- Directs clean solvent from a glass drain tap into a bottle held under it by hand.
- Datum: the centre of the tap's outlet stub at its end. The stub is 7 mm outside and slopes 14° down, away from the tap.
- The stream should leave straight down.
- The tap's plug has a 3 mm way, which should remain the narrowest point.
- A nut of 14 mm diameter sits under the tap. Its axis is square to the stub and crosses the stub's line 11 mm behind the datum; the nut spans 16.6 to 25.6 mm below that line. Gloved fingers turn it.
- Solvent runs by gravity alone: hexane, acetone or ethanol, warm from the condenser.
- Yearly need: 1,800.

The stub already slopes 14°, so a bend of 76° is enough to point the mouth straight down. The tube is borosilicate 3.3, bent hot and fused to the stub, and the drawn-off solvent touches no other material here.

Its section is 7 x 1.5 mm. The 4 mm bore is wider than the plug's 3 mm way, so the spout doesn't throttle the flow.

The bend's radius is 10.5 mm, 1.5 diameters, which keeps the tube from flattening. One millimetre of straight tube before it leaves room for the seam. After it come 9 mm of straight tube that guide the stream down. The mouth ends up about 9 mm in front of the stub's end and 19 mm below it. It slopes downward all the way, so it drains after use.

Between the spout and the nut's side 14 mm stays free for a fingertip.

The model, in CadQuery:

```python
"""Spout.

The origin is where the nut's axis crosses the stub's line, 11 mm behind the stub's end.
-Y runs out along the stub and Z along the nut's axis. On the tap, -Y dips by 14 degrees,
which turns the mouth straight down.
"""

import math

import cadquery as cq

TAP_LEAN = 14
TAP_STUB = 11
SPOUT_D, SPOUT_WALL, SPOUT_R = 7, 1.5, 10.5

FEED_IN, FEED_OUT = 1, 9
BEND = 90 - TAP_LEAN


def on_bend(angle):
    """The (y, z) point of the bend after turning by angle."""
    a = math.radians(angle)
    return (-TAP_STUB - FEED_IN - SPOUT_R * math.sin(a), -SPOUT_R * (1 - math.cos(a)))


path = (
    cq.Workplane("YZ")
    .moveTo(-TAP_STUB, 0)
    .lineTo(-TAP_STUB - FEED_IN, 0)
    .threePointArc(on_bend(BEND / 2), on_bend(BEND))
    .polarLine(FEED_OUT, 180 + BEND)
)

result = (
    cq.Workplane("XZ", origin=(0, -TAP_STUB, 0))
    .circle(SPOUT_D / 2)
    .circle(SPOUT_D / 2 - SPOUT_WALL)
    .sweep(path)
)
```
